A robot's last gear pair needs its backlash set by hand at assembly. Design the carrier for the pinion's bearings, which must let a fitter move the pinion about 0.1 mm toward its wheel.

Count x from the carrier's inner end. The wrist body has a 20 mm bore for it, centred 0.25 mm beside the pinion's nominal axis, square to the line to the wheel. A ball bearing 8 × 16 × 5 sits at the inner end with a 0.2 mm shim behind it. A drawn-cup needle bearing 12 × 16 × 10 ends at x = 31. The pinion's 12 mm shaft passes between. A saddle clamp, 9.85 mm wide with an 18 mm seat, presses on the carrier at x = 14, from the side away from the wheel, and holds it. Until it goes on, the fitter reaches the carrier through its pocket.

At peak the needle bearing takes 1.7 kN and the ball bearing 0.6 kN; 200 N pushes along the axis. It runs in grease. 400 a year.

Turning a round carrier is the simplest fine adjustment, so the bearing bores are set 0.25 mm off the outside diameter. A 30° turn then moves the pinion 0.25·sin 30° = 0.125 mm toward the wheel.

Outside it is 19.98 mm, a sliding fit, and 31 mm long. The ball bearing's seat is 15.99 mm and 5.2 mm deep, which includes the shim. The needle cup presses into 15.97 mm. A 13 mm passage joins them and leaves a shoulder for the shim. Beside the bearings the wall is down to 1.7 mm, hence C45 steel.

A waist of 18 mm diameter and 10 mm width takes the clamp with 0.15 mm to spare, and its flanks stop the sleeve from sliding out. A shallow 2.5 mm hole in the waist takes the pin with which the fitter turns it.

The outside and waist are turned first. The bores follow with the piece set over by 0.25 mm.

The model, in build123d:

```python
"""Pinion sleeve, turned about Z. Its inner end, x = 0 in the brief, lies at Z = 20; the wheel lies toward +X."""

from bisect import bisect
from itertools import accumulate
from math import acos, copysign, cos, hypot, pi, radians, sin, tan
from typing import NamedTuple
from build123d import *

STOCK = 3  # on machined faces of castings
LEAD = 0.8  # lead-in chamfer of seats and spigots
TIGHT = 0.01  # off the bore that takes a bearing's outer ring, M7
CUP_PRESS = 0.03  # off the bore that takes a drawn-cup needle bearing
PITCH = {3: 0.5, 4: 0.7, 5: 0.8, 6: 1, 8: 1.25, 10: 1.5, 12: 1.75, 16: 2}


def facing(way, origin=(0, 0, 0)):
    """The plane through origin that looks along "+X", "-Y" and so on."""
    normal = [(1 if way[0] == "+" else -1) * (way[1] == name) for name in "XYZ"]
    return Plane(origin, x_dir=(0, 1, 0) if way[1] == "X" else (1, 0, 0), z_dir=normal)


def joined(arcs):
    """A closed wire through (start, middle, end) arcs, with straights between them; a sharp corner has no middle."""
    edges = []
    for (start, middle, end), following in zip(arcs, arcs[1:] + arcs[:1]):
        if middle is not None:
            edges.append(Edge.make_three_point_arc(start, middle, end))
        if (following[0] - end).length > 1e-6:
            edges.append(Edge.make_line(end, following[0]))
    return Wire(edges)


def chamfered(corners):
    """Corners with each chamfer, written (u, v, -size), as two plain points."""
    out = []
    for k, corner in enumerate(corners):
        if len(corner) < 3 or corner[2] > 0:
            out.append(corner)
            continue
        for u, v, *_ in (corners[k - 1], corners[(k + 1) % len(corners)]):
            t = -corner[2] / hypot(u - corner[0], v - corner[1])
            out.append((corner[0] + t * (u - corner[0]), corner[1] + t * (v - corner[1])))
    return out


def outline(corners):
    """A closed wire through corners (u, v), (u, v, radius) or (u, v, -chamfer)."""
    corners = chamfered(corners)
    points, arcs = [Vector(*c[:2]) for c in corners], []
    for k, (p, corner) in enumerate(zip(points, corners)):
        if len(corner) < 3:
            arcs.append((p, None, p))
            continue
        a, b = (points[k - 1] - p).normalized(), (points[(k + 1) % len(points)] - p).normalized()
        half, r = acos(a.dot(b)) / 2, corner[2]
        arcs.append((p + a * (r / tan(half)), p + (a + b).normalized() * (r / sin(half) - r), p + b * (r / tan(half))))
    return joined(arcs)


def spun(section, on=Plane.XY):
    """A half section with corners (r, h) or (r, h, radius), revolved about the plane's normal."""
    upright = Plane(on.origin, x_dir=on.x_dir, z_dir=-on.y_dir)
    return Solid.revolve(upright * Face(outline(section)), 360, Axis(on.origin, on.z_dir))


def turn(section, on=Plane.XY, mode=Mode.ADD):
    add(spun(section, on), mode=mode)


def sleeve(bore, d, low, high):
    """The half section of a plain ring or disc."""
    return [(bore / 2, low), (d / 2, low), (d / 2, high), (bore / 2, high)]


def section(x, y0, y1, z0, z1, n, slope):
    """The outline across X at x: y0 to y1 wide at the parting z = 0, z0 to z1 high; n is 2 for an ellipse, 6 for nearly square."""
    y, half, edges = (y0 + y1) / 2, (y1 - y0) / 2, []
    for high in (z1, z0):
        lean = min(slope * abs(high), 0.6 * half)
        turns = [k * pi / 400 for k in range(401)]
        rise = [abs(sin(t)) ** (2 / n) if 0 < k < 400 else 0 for k, t in enumerate(turns)]
        fine = [Vector(x, y + (half - lean * r) * copysign(abs(cos(t)) ** (2 / n), cos(t)), high * r) for t, r in zip(turns, rise)]
        run = [0, *accumulate((b - a).length for a, b in zip(fine, fine[1:]))]
        spots = [(bisect(run, s := run[-1] * k / 12) - 1, s) for k in range(1, 12)]
        points = [fine[0], *(fine[i] + (fine[i + 1] - fine[i]) * ((s - run[i]) / (run[i + 1] - run[i])) for i, s in spots), fine[-1]]
        ways = [Vector(0, -lean, way * high).normalized() * (run[-1] / 12) for way in (1, -1)]
        edges.append(Edge.make_spline(points, ways, parameters=list(range(13)), scale=False))
    return Wire(edges)


class Holes(NamedTuple):
    """Drilled, reamed or tapped holes. sink: (diameter, depth) of a counterbore; above: how far metal may stand over the face; in_jig: made on the drill press."""
    name: str
    face: Plane
    spots: list
    d: float
    depth: float
    kind: str = "drill"
    through: bool = False
    sink: tuple = (0, 0)
    above: float = 0
    fine: float = 0
    in_jig: bool = False

    @property
    def pitch(self):
        return self.fine or PITCH[self.d]

    @property
    def drill_d(self):
        return self.d if self.kind == "drill" else round(20 * (self.d - (self.pitch if self.kind == "tap" else 0.2))) / 20

    @property
    def drill_depth(self):
        return self.depth if self.through or self.kind == "drill" else self.depth + (2 * self.pitch if self.kind == "tap" else 0.5 if self.in_jig else 1)

    def tools(self):
        r, core, top, floor = self.d / 2, self.drill_d / 2, self.above + 0.01, -self.drill_depth
        mouth = [(self.sink[0] / 2, top), (self.sink[0] / 2, -self.sink[1]), (r, -self.sink[1])] if self.sink[0] else [(r, top)]
        point = [(core, -self.depth), (core, floor)] * (floor < -self.depth) + [(0, floor - core * tan(radians(31 if self.in_jig else 20)) * (not self.through))]
        tool = spun([(0, top), *mouth, (r, -self.depth), *point])
        return [self.face.location * Pos(*spot) * tool for spot in self.spots]

    def seats(self, lift=0):
        """Where the screws of these holes bear."""
        return [self.face.location * Pos(*spot, lift - self.sink[1]) for spot in self.spots]

    def threads(self):
        return [{"male": False, "d": self.d, "pitch": self.pitch, "from": list(self.face.from_local_coords((*spot, 0))),
                 "to": list(self.face.from_local_coords((*spot, -self.depth)))} for spot in self.spots]


class Seat(NamedTuple):
    """A face cleaned up over the diameter pad, and a bore of steps (diameter, depth) with a lead-in. cored: the hole as cast."""
    name: str
    face: Plane
    pad: float
    steps: tuple = ()
    cored: float = 0
    above: float = STOCK
    lead: float = LEAD

    def tools(self):
        top, section, level = self.above + 1, [], -self.lead
        for d, depth in self.steps:
            section += [(d / 2, level), (d / 2, -depth)]
            level = -depth
        mouth = [(section[0][0] + self.lead, 0)] if section else []
        rim = [(self.pad / 2, top), (self.pad / 2, 0)] if self.pad else [(mouth[0][0], top)]
        return [spun([(0, top), *rim, *mouth, *section, (0, level if section else 0)], self.face)]


def machine(*features):
    add([tool for feature in features for tool in feature.tools()], mode=Mode.SUBTRACT, clean=False)


BEARING_688 = (8, 16, 5)
BEARING_688_X = 20
NEEDLES = (12, 16, 10)
NEEDLES_X = 41
ECCENTRIC_D, ECCENTRICITY, SHIM_T = 20, 0.25, 0.2  # the sleeve of those two bearings
SADDLE_X = 34
SADDLE_W = 10
SADDLE_D = 18
SLIP = 0.01  # off the radius of a spigot that slides into an H7 seat
ECCENTRIC_END = NEEDLES_X + NEEDLES[2]
ECCENTRIC = [(0, BEARING_688_X), (ECCENTRIC_D / 2 - SLIP, BEARING_688_X, -0.3), (ECCENTRIC_D / 2 - SLIP, ECCENTRIC_END, -0.3), (0, ECCENTRIC_END)]
WAIST = sleeve(SADDLE_D, ECCENTRIC_D + 2, SADDLE_X - SADDLE_W / 2, SADDLE_X + SADDLE_W / 2)
ECCENTRIC_FACE = facing("-Z", (0, -ECCENTRICITY, BEARING_688_X))
ECCENTRIC_BORES = [Seat("seat of the ball bearing", ECCENTRIC_FACE, 0, ((BEARING_688[1] - TIGHT, BEARING_688[2] + SHIM_T),), above=0, lead=0.3),
                   Holes("way of the pinion", ECCENTRIC_FACE, [(0, 0)], NEEDLES[0] + 1, ECCENTRIC_END - BEARING_688_X, through=True),
                   Seat("seat of the needle bearing", facing("+Z", (0, -ECCENTRICITY, ECCENTRIC_END)), 0, ((NEEDLES[1] - CUP_PRESS, NEEDLES[2]),), above=0, lead=0.3)]
TOMMY_HOLE = Holes("pin hole", facing("-X", (-SADDLE_D / 2, 0, SADDLE_X)), [(0, 0)], 2.5, 1.2, in_jig=True)

with BuildPart() as eccentric:
    turn(ECCENTRIC)
    turn(WAIST, mode=Mode.SUBTRACT)
    machine(*ECCENTRIC_BORES, TOMMY_HOLE)

result = eccentric.part
```
